Needed: one end cap for the lower bearing block of a worm shaft on a telescope mount. It shuts the bearing in and takes the worm's thrust.

Measured from the block's end face and the shaft's axis:
- The block is 78 mm square, with a 62 mm bore.
- The outer ring of a taper bearing lies with its back 6 mm below the face. A shim ring, 50 × 62 mm and nominally 0.5 mm thick, goes between ring and cap to set the preload.
- The shaft's end stays 7 mm below the face.
- Four M6 holes, 14 mm deep, on 46 mm radius at the block's corners.
- A frame wall stands 45 mm from the axis, parallel to one side of the block.
- Thrust toward the cap: up to 1.9 kN.
- Grease must stay in, and dust out.

The cap must press on the bearing's outer ring and touch nothing that turns. A spigot, 61.96 mm across and 5.5 mm long, enters the bore and reaches the ring through the 0.5 mm shim. Changing the shim sets the preload without recutting the cap. The spigot is hollow, 54 mm inside, so the inner ring and the shaft turn free.

The screw circle would need a round cap of about 53 mm radius, which would hit the wall 45 mm away. So the cap is 76 mm square, 1 mm inside the block's edges.

The plate is 8 mm thick. With 1.9 kN on the spigot and the screws on 46 mm radius it bends at roughly 13 MPa, so S235 is ample. It has no centre hole, which keeps the grease in without a seal. It is milled from plate in two set-ups: spigot side, then back.

The model, in CadQuery:

```python
"""Worm cap."""

import cadquery as cq

TAPER_OD = 62
WORM_CAP_SPIGOT = 5.5
REDUCER_BOLT_R = 46
WORM_BLOCK = 78
CLEAR = {3: 3.4, 4: 4.5, 5: 5.5, 6: 6.6, 8: 9, 10: 11, 12: 13.5, 16: 17.5, 20: 22, 24: 26}

plate = (
    cq.Workplane("XY")
    .circle(TAPER_OD / 2 + 22)
    .extrude(8)
    .intersect(cq.Workplane("XY").box(WORM_BLOCK - 2, WORM_BLOCK - 2, 20))
    .faces(">Z")
    .workplane(origin=(0, 0, 8))
    .polarArray(REDUCER_BOLT_R, 45, 360, 4)
    .hole(CLEAR[6])
)

spigot = (
    cq.Workplane("XY")
    .circle(TAPER_OD / 2 - 0.02)
    .circle(27)
    .extrude(-WORM_CAP_SPIGOT)
    .faces("<Z")
    .edges(cq.selectors.RadiusNthSelector(1))
    .chamfer(0.5)
)

result = plate.union(spigot)
```
